Design the slide that carries a roughness tester's pickup along a 2.97 mm hardened shaft. Positions are x from the drive's front, y from its centre and z from its sole; the shaft is at y 7.8, z 6. A feed nut, its flank at y 5.2, pulls through a 2 mm pin at x 13, z 20 with up to 2 N. The slide's upper part travels 22 mm between frame walls at x 8 and 38. A hinge leaf, 7 mm wide, fastens from below at z 4.7, x 56 to 66, with M1.6 threads at x 58.5 and 63.5, y -1. A pad spring fastens above at z 8.5, with M1.6 threads at the same x and y 3.4. A 2 mm switch pin stands over the shaft at x 69.5. The case is at z 1 and y 10.5, and behind x 38 a deck lies at z 14.5. Yearly need: 1,200.

The path must stay straight although the pull is 14 mm above the shaft. That makes 2 x 14 = 28 N mm of tilt, so I want the bearings far apart. The slide is a bar 63 mm long, 4.8 mm wide, and a window between x 19 and 53 leaves a bore at each end. Their middles are about 48 mm apart, and the tilt costs only 0.6 N at each.

CuSn12 bronze runs well on hardened steel with a film of grease. It is milled, and the 3 mm bores are honed in line.

A tower 8 mm long reaches up to the nut. It fills what the 30 mm between the walls leaves after 22 mm of travel, and a 3.2 mm radius strengthens its foot. An arm at the rear carries both springs. Its underside has a seat 7.05 mm wide and 0.15 mm deep, which aims the hinge leaf along the shaft. The switch pin's hole stops 0.8 mm above the bore.

The part in build123d (millimetres):

```python
"""Slide."""

from build123d import *

DRIVE_L = 115
FRAME_W = 20.6
FOOT = 3
NUT_BAY = (8, 38)
MILL_R = 2.2
SCREW_Z = 20
SHAFT_D = 3
SHAFT_Y = 7.8
SHAFT_Z = 6
OVERRUN = 1
SLIDE_X, SLIDE_W, SLIDE_TOP, SLIDE_WINDOW = (NUT_BAY[0] + OVERRUN, 72), 4.8, 10.5, (19, 53)
TOWER_L, TOWER_TOP = 8, 22.5
LINK_X = SLIDE_X[0] + TOWER_L / 2
PIN_D = 2
TRIP_X, TRIP_DEPTH = 69.5, 2.2  # switch pin
MOUNT_X, MOUNT_Z = (56, 66), (4.7, 8.5)
UNDER_SCREWS, OVER_SCREWS = [[(x, y) for x in (58.5, 63.5)] for y in (-1, 3.4)]
SKID_SPRING_W = 7
LEAF_SEAT = SKID_SPRING_W + 0.05
MOUNT_LIP = 0.15
HOLDER_W = 9
SMALL = 1.6
BOND = 0.05  # play of bonded seats
UP, DOWN = (Align.CENTER, Align.CENTER, Align.MIN), (Align.CENTER, Align.CENTER, Align.MAX)
CUT = Mode.SUBTRACT


def about(size, middle=0):
    return middle - size / 2, middle + size / 2


def block(x, y, z):
    return Solid.make_box(x[1] - x[0], y[1] - y[0], z[1] - z[0], Plane((x[0], y[0], z[0])))


bar = about(SLIDE_W, SHAFT_Y)
with BuildPart() as slide:
    add(block(SLIDE_X, bar, (FOOT, SLIDE_TOP)))
    add(block(about(TOWER_L, LINK_X), bar, (FOOT, TOWER_TOP)))
    fillet(slide.edges().sort_by_distance((SLIDE_X[0] + TOWER_L, SHAFT_Y, SLIDE_TOP))[0], MILL_R + 1)
    add(block(MOUNT_X, (-HOLDER_W / 2, SHAFT_Y), (MOUNT_Z[0] - MOUNT_LIP, MOUNT_Z[1])))
    add(block(MOUNT_X, about(LEAF_SEAT), (FOOT, MOUNT_Z[0])), mode=CUT)
    with BuildSketch(Plane.XZ):
        with Locations((sum(SLIDE_WINDOW) / 2, SHAFT_Z)):
            SlotOverall(SLIDE_WINDOW[1] - SLIDE_WINDOW[0], SHAFT_D + 1)
        with Locations((LINK_X, SCREW_Z)):
            Circle((PIN_D + BOND) / 2)
    extrude(amount=-FRAME_W, mode=CUT)
    with Locations(Plane.YZ), Locations((SHAFT_Y, SHAFT_Z)):
        Cylinder(SHAFT_D / 2, DRIVE_L, align=UP, mode=CUT)
    with Locations((TRIP_X, SHAFT_Y, SLIDE_TOP)):
        Cylinder((PIN_D + BOND) / 2, TRIP_DEPTH, align=DOWN, mode=CUT)
    with Locations(UNDER_SCREWS + OVER_SCREWS):
        Hole(SMALL / 2)

result = slide.part
```
